A drone's motor controller sits inside a closed pod and needs outside air in cruise. Design the inlet that catches it; one goes on each side of the pod.

- The pod's side is flat here, 1.2 mm thick, with an opening 36 mm long fore and aft and 24 mm high, corners of 4 mm radius.
- The inlet covers this opening completely and faces forward.
- Its mouth has at least 200 mm² of free area.
- Airspeed is 20 to 25 m/s; the air load is well under 1 N, so knocks in handling govern.
- It stands in rain and sun, and should disturb the outside flow little.
- The pod's wall takes no screws here.
- 300 are needed a year.

The part has to turn air through the wall, and handling loads it more than flight does. I print it in PA12: at 300 a year a mould isn't worth its cost, and the hollow needs no draft.

It is a wedge 50 mm long, 33 wide and 11 high. The mouth is 28.2 × 8.6 mm, or 243 mm². Behind it the roof slopes down to 1.5 mm at the tail, so the outside flow closes gently. The underside is open for 40 mm. Set with its mouth 4 mm ahead of the wall's opening, the hollow ends level with the opening's rear edge and is wider than its 24 mm.

Walls of about 2.4 mm stand up to knocks, and their lower edges are the bonding face. The solid last 10 mm adds a larger one at the tail.

The part in CadQuery (millimetres):

```python
"""Air scoop, drawn lying on the pod's wall: z = 0 is the wall's outer face and z points out of it, y runs aft from the mouth, and x runs up and down the pod's side."""

import cadquery as cq

SCOOP_L = 50
SCOOP_W = 33
SCOOP_H = 11
SCOOP_WALL = 2.4

cavity = (
    cq.Workplane("YZ")
    .polyline([(0, 0), (SCOOP_L - 10, 0), (SCOOP_L - 10, 1), (8, SCOOP_H - SCOOP_WALL), (0, SCOOP_H - SCOOP_WALL)])
    .close()
    .extrude(SCOOP_W / 2 - SCOOP_WALL, both=True)
)

scoop = (
    cq.Workplane("YZ")
    .polyline([(0, 0), (SCOOP_L, 0), (SCOOP_L, 1.5), (8, SCOOP_H), (0, SCOOP_H)])
    .close()
    .extrude(SCOOP_W / 2, both=True)
    .cut(cavity)
)

result = scoop
```
